During assembly, a thin shaft sticks 202 mm out of a tube and droops, just when a robot's wrist has to be slid onto it. Something in the tube's front end must hold it up.

The tube's front end is the datum. Its bore is 40 mm, and its outside narrows to 47 mm at the end. The shaft is 32 mm thick, and its tip is coned to 29 mm. The tube is already on when this part is slid over the shaft's tip from the front, and by then the shaft may lie on the bottom of the bore. Later a sleeve with a 50 mm bore slides over the tube and reaches 5 mm past its end.

The load is about 40 N. Once the wrist is on, it carries the shaft, which should then turn freely, at up to 2,500 rpm against the tube. 300 a year, fitted for life.

The part is a guide for a few minutes and a bystander after that. Its bore is 32.6 mm: tight enough to hold the shaft within 0.36 mm of the tube's centre, 0.06 mm of it from the play of the seat, and loose enough to let it run free. If they do touch at speed, phosphor bronze won't seize on a steel shaft.

The rear mouth opens to 37.4 mm over 4 mm. The bush meets the shaft's tip 202 mm in front of the tube, where a hand guides it. The funnel's radius is 18.7 mm and that of the coned tip 14.5 mm, so it catches a tip that is up to 4.2 mm off. A shaft on the bottom of the tube's bore is 4 mm low, so shaft and bush are then lifted together by about that much to enter the tube.

Outside, 20 mm of length at 39.88 mm slip into the tube and are held by retaining compound; a press fit would narrow the bore. A collar of 44 x 3 mm stops against the tube's end. It is smaller than the end itself and so stays clear of the sleeve.

Seat, funnel and bore are turned from bar in one chucking, which keeps them concentric.

The model, in OpenSCAD:

```openscad
// Steady bush. z runs along the shaft toward its tip, and the tube's front end is at z = 960.

$fn = 96;

PLAY = 0.06;  // spigots and running fits
LEAD_IN = 0.8;
CONE_L = 4;
SHAFT_D_J4 = 50;
SHAFT_D_J5 = 32;
SHAFT_X_J4 = 960;
SHAFT_WALL = 5;
// a bush in the J4 tube's mouth holds the J5 shaft up while the wrist goes on
STEADY_L = 20;
STEADY_COLLAR = 3;
STEADY_PLAY = 0.6;

STEADY_X = SHAFT_X_J4 - STEADY_L;
STEADY_R = (SHAFT_D_J5 + STEADY_PLAY) / 2;
STEADY_END = SHAFT_X_J4 + STEADY_COLLAR;
SPIGOT_R = SHAFT_D_J4 / 2 - SHAFT_WALL - PLAY;
COLLAR_R = 44 / 2;

// Half section of (radius, height) corners, with a lead-in on each corner that stands out.
STEADY_BUSH = [
    [SPIGOT_R - LEAD_IN, STEADY_X],
    [SPIGOT_R, STEADY_X + LEAD_IN],
    [SPIGOT_R, SHAFT_X_J4],
    [COLLAR_R - LEAD_IN, SHAFT_X_J4],
    [COLLAR_R, SHAFT_X_J4 + LEAD_IN],
    [COLLAR_R, STEADY_END - LEAD_IN],
    [COLLAR_R - LEAD_IN, STEADY_END],
    [STEADY_R + LEAD_IN, STEADY_END],
    [STEADY_R, STEADY_END - LEAD_IN],
    [STEADY_R, STEADY_X + CONE_L],
    [STEADY_R + 2.4, STEADY_X]
];

module bush() {
    rotate_extrude()
        polygon(STEADY_BUSH);
}

bush();
```
